On the deck of an underwater robot, two 5 mm cables leave a junction box and run forward; this cover keeps knocks from above off them. Take as datum the middle of the cover's front edge, at deck height. The deck plate begins 10 mm aft of it. The cable glands' noses are 61 mm aft, 20 mm to each side and 25 mm up, and must stay reachable from above. The cables cross the front edge 66 mm to each side, 10 mm up. Two oil blocks, 54 mm high, begin 75 mm aft; stay ahead of them and no higher. We build 30 a year, to be fixed permanently to the steel deck.

A folded bridge open at front and back lets the cables through and needs no tooling. It is cut from 5 mm S235 and folded twice, with an outside radius of 10 mm, then welded to the deck by its two legs.

It is 182 mm wide outside, so its legs stand 86 mm from the middle, well clear of cables at 66 mm. At 53 mm high it ends 1 mm below the oil blocks, and its 72 mm length leaves 3 mm ahead of them.

A straight rear edge would cover the glands. I cut it hollow to a radius of 114 mm, which leaves 42 mm of roof in the middle. Over each gland the edge lies 44 mm from the front, 17 mm short of the gland's nose, so a spanner can come from above. Two holes of 7 mm go through the roof.

The model, in build123d:

```python
"""Front arch. From the brief's datum x runs across, y up and z aft."""

import math
from build123d import *

WALL = 6
COVER_T = 5
DECK_Z = 527
DECK_TOP = 586


def outline(points):
    """A face from corners (x, y) or (x, y, radius)."""
    if sum(a[0] * b[1] - b[0] * a[1] for a, b in zip(points, points[1:] + points[:1])) < 0:
        points = points[::-1]
    corners = []
    for before, here, after in zip(points[-1:] + points[:-1], points, points[1:] + points[:1]):
        p, r = Vector(*here[:2]), here[2] if len(here) > 2 else 0
        a, b = (Vector(*before[:2]) - p).normalized(), (Vector(*after[:2]) - p).normalized()
        half = math.radians(a.get_angle(b)) / 2
        corners.append([p + a * (r / math.tan(half)), p + (a + b).normalized() * (r / math.sin(half) - r), p + b * (r / math.tan(half))] if r else [p])
    edges = []
    for corner, following in zip(corners, corners[1:] + corners[:1]):
        if len(corner) == 3:
            edges.append(Edge.make_three_point_arc(*corner))
        if (corner[-1] - following[0]).length > 1e-6:
            edges.append(Edge.make_line(corner[-1], following[0]))
    return Face(Wire(edges))


def folded(line, t):
    """The section of a folded sheet: one face follows the line (x, y, radius), the other lies t to its right."""
    ways = [(Vector(*b[:2]) - Vector(*a[:2])).normalized() for a, b in zip(line, line[1:])]
    back = []
    for here, a, b in zip(line, ways[:1] + ways, ways + ways[-1:]):
        p = Vector(*here[:2]) + Vector(a.Y + b.Y, -a.X - b.X) * (t / (1 + a.dot(b)))
        back.append((p.X, p.Y, here[2] + math.copysign(t, a.cross(b).Z)) if len(here) > 2 else (p.X, p.Y))
    return outline(line + back[::-1])


def left_and_right(half):
    return half + [(-p[0], *p[1:]) for p in half[::-1]]


DOWN = (Align.CENTER, Align.CENTER, Align.MAX)


def holes(face, points, d, depth, sink=0):
    """Holes into a face (a plane, or the height of one that looks up), countersunk to sink."""
    plane = face if isinstance(face, Plane) else Plane.XY.offset(face)
    with Locations(*[plane.location * Pos(*p) for p in points]):
        Cylinder(d / 2, depth, align=DOWN, mode=Mode.SUBTRACT)
        if sink:
            Cone(d / 2, sink / 2, (sink - d) / 2, align=DOWN, mode=Mode.SUBTRACT)


ARCH_H = DECK_TOP - DECK_Z - WALL


def deck_arch(half, length, dimples):
    with BuildPart() as part:
        extrude(folded(left_and_right([(-half, 0), (-half, ARCH_H, 10)]), COVER_T), amount=length)
        holes(Plane.ZX.offset(ARCH_H), dimples, 7, COVER_T)
    return part.part


waist, sweep = 42, 114
with BuildPart() as part:
    add(deck_arch(91, 72, [(30, -50), (30, 50)]))
    holes(Plane.ZX.offset(ARCH_H), [(waist + sweep, 0)], 2 * sweep, COVER_T)  # its hollow rear edge

result = part.part
```
